Each blade grip of the helicopter's rotor turns on a 12 mm spindle in two ball bearings, 12 × 24 × 6 mm. Something has to keep their inner rings apart.

Taking the inboard bearing's outer end as zero, the next bearing begins at 40 mm. Their inner rings are 15.8 mm across; the seals and outer rings belong to the grip, which swings up to 21 degrees each way around the spindle. Between the bearings the grip's bore is 17 mm.

The blade's pull goes through a separate thrust bearing, so allow only 100 N along the spindle. The head spins at 1,350 rpm, with this part about 54 mm from the mast on average, and its own weight adds to that push. Rubber seals keep most of the spray out. Quantity: 600 a year, two to a machine.

A plain tube does this, and its two diameters follow from what it must not touch. The bore is 12.1 mm, a sliding fit over the spindle. The outside is 14.5 mm: less than the inner rings' 15.8, so it stays off the seals, and 1.25 mm clear of the swinging grip all round.

That leaves a wall of 1.2 mm and a section of 50 mm², which sees 2 MPa at 100 N. Steel would be stronger than needed and three times as heavy. In 6061 the sleeve weighs about 5 g, and at 1,350 rpm it presses outward with only some 6 N.

It is turned and then faced to 40 mm. The end faces matter most: they have to be square, or they tilt the bearing rings. The edges are broken by 0.2 mm.

The part in build123d (millimetres):

```python
"""Grip sleeve."""

from itertools import accumulate
from build123d import *

GRIP_BEARING = (12, 24, 6)  # 6901-2RS, 1.46 kN static: the coning moment asks 0.6 kN in hover
GRIP_FROM = 28
OUTER_BEARING_AT = 74


def stepped(outside, inside=(), start=0, edge=0.3):
    """Half section of a turned piece: (diameter, length) steps outside and inside, from z = start, with its edges chamfered."""
    def stairs(steps):
        ends = [start, *(start + z for z in accumulate(length for _, length in steps))]
        return [Vector(d / 2, z) for (d, _), z0, z1 in zip(steps, ends, ends[1:]) for z in (z0, z1)]

    outer = stairs(outside)
    rest = outer[-1].Y - start - sum(length for _, length in inside)
    path = outer + stairs([*inside, (0, rest)] if rest > 1e-6 else inside)[::-1]
    points = []
    for a, b, c in zip(path[-1:] + path, path, path[1:] + path[:1]):
        size = min(edge, (b - a).length / 3, (c - b).length / 3)
        convex = (b - a).cross(c - b).Z > 0 and b.X > 0 and size > 0.12
        points += [b + (a - b).normalized() * size, b + (c - b).normalized() * size] if convex else [b]
    with BuildSketch(Plane.XZ) as sketch:
        Polygon(*points, align=None)
    return sketch.sketch


def turned(outside, inside=(), start=0, edge=0.3):
    """A plain turned piece."""
    with BuildPart() as piece:
        revolve(stepped(outside, inside, start, edge), Axis.Z)
    return piece.part


length = OUTER_BEARING_AT - GRIP_FROM - GRIP_BEARING[2]

result = turned([(GRIP_BEARING[0] + 2.5, length)], [(GRIP_BEARING[0] + 0.1, length)], edge=0.2)
```
